- Purpose: the pivot on which a headphone cup tilts in its fork. It also sets the squeeze on a spring washer, which holds the tilt.
- Datum: outer face of the threaded insert in the cup.
- Insert: M2 x 0.4, 4 mm deep from the datum.
- Next outward: a wave washer with a 2.8 mm bore, 1.1 mm high when free, which must be held at 0.8 mm, where it gives 11 N.
- Then the fork's arm: 1.5 mm thick, with a 2.9 mm hole. It turns on the screw.
- Load: 3 N across the arm, many small tilts.
- Hair and fingers pass over the outside; keep within 2 mm of the arm.
- Must undo with a small screwdriver, in a home, with some skin moisture.
- 960 a year.

If the squeeze depended on how hard the screw was turned, each cup would tilt differently. So this is a shoulder screw: it tightens on the insert, and a shoulder of 0.8 + 1.5 = 2.3 mm fixes the washer's height.

The arm rubs on the head at every tilt and can work the screw loose. A quarter turn back is 0.1 mm, a third of the washer's squeeze. So the thread gets a drop of low-strength thread lock, which a small screwdriver can still undo. It must be of a kind that is safe on ABS, since the cup is made of that.

The shoulder is 2.6 mm across, to pass through the washer's 2.8 mm bore and the arm's 2.9 mm hole. A 0.15 mm chamfer leads it in.

It is turned from 303 stainless, which cuts freely and doesn't rust. The M2 thread reaches 4 mm, the full depth of the insert. Under the shoulder a relief, 1.5 mm across and 1.1 mm long, lets the thread run out so that the shoulder can seat.

The head is 4 mm across and 1.2 mm high, with a 0.7 mm rounded edge that doesn't catch hair. A slot of 0.5 x 0.6 mm takes the screwdriver.

CAD program (CadQuery, mm):

```python
"""Pivot screw. z = 0 is the shoulder's face, which seats on the insert."""

import cadquery as cq

YOKE_T = 1.5
WAVE_H = 0.8
SHOULDER_D = 2.6
SHOULDER_LEAD = 0.15
SHOULDER_L = WAVE_H + YOKE_T
HEAD_D, HEAD_H, HEAD_R, SLOT_W, SLOT_DEEP = 4, 1.2, 0.7, 0.5, 0.6
PIVOT_M = 2
PIVOT_L = 4
RELIEF_D, RELIEF_W = 1.5, 1.1

screw = (
    cq.Workplane("XY")
    .circle(SHOULDER_D / 2)
    .extrude(SHOULDER_L)
    .faces("<Z")
    .edges()
    .chamfer(SHOULDER_LEAD)
    .faces(">Z")
    .workplane()
    .circle(HEAD_D / 2)
    .extrude(HEAD_H)
    .faces(">Z")
    .edges()
    .fillet(HEAD_R)
    .faces("<Z")
    .workplane()
    .circle(RELIEF_D / 2)
    .extrude(RELIEF_W)
    .faces("<Z")
    .workplane()
    .circle(PIVOT_M / 2)
    .extrude(PIVOT_L - RELIEF_W)
    .faces("<Z")
    .edges()
    .chamfer((PIVOT_M - RELIEF_D) / 2)
    .faces(">Z")
    .workplane()
    .rect(2 * HEAD_D, SLOT_W)
    .cutBlind(-SLOT_DEEP)
)

result = screw
```
